Inside the return fitting of an oil motor, a sprung valve opens with the flow. This part backs up its spring and ends its travel.

- Datum: a step in the fitting where the bore widens from 18 to 20 mm, z = 0, positive with the flow.
- A DIN 472 retaining ring 20 × 1 sits from z = 3.
- The valve's rim, 13.5 mm inside and 17.9 mm outside, must stop at z = 0.
- Spring: 13 mm outside, 0.9 mm wire; its end must rest at z = 1.5.
- All the oil, 50 L/min, passes through the middle.
- The valve's own passage is 11 mm across.
- Needed: 4,000 a year, in oil throughout.

A stepped ring does all three jobs. It is turned from free-cutting bar and left unplated, since it lives in oil.

At 3 mm thick it fills the space between step and retaining ring, and its 19.9 mm outside drops into the 20 mm bore. The front face stops the valve's rim. A recess 13.5 mm across and 1.5 mm deep centres the spring and gives it the height it needs.

The hole is 11 mm, the same as the valve's passage, so it adds no tighter place for the oil. That leaves a ledge 1.25 mm wide, enough to carry the 0.9 mm wire all round.

The part in CadQuery (millimetres):

```python
"""Spring keeper."""

import cadquery as cq

POPPET_BORE = 11
KEEPER_D = 20
KEEPER_T = 3
SPRING_D = 13

result = (
    cq.Workplane("XY")
    .circle(KEEPER_D / 2 - 0.05)
    .circle(POPPET_BORE / 2)
    .extrude(KEEPER_T)
    .cut(cq.Workplane("XY").circle(SPRING_D / 2 + 0.25).extrude(1.5))
)
```
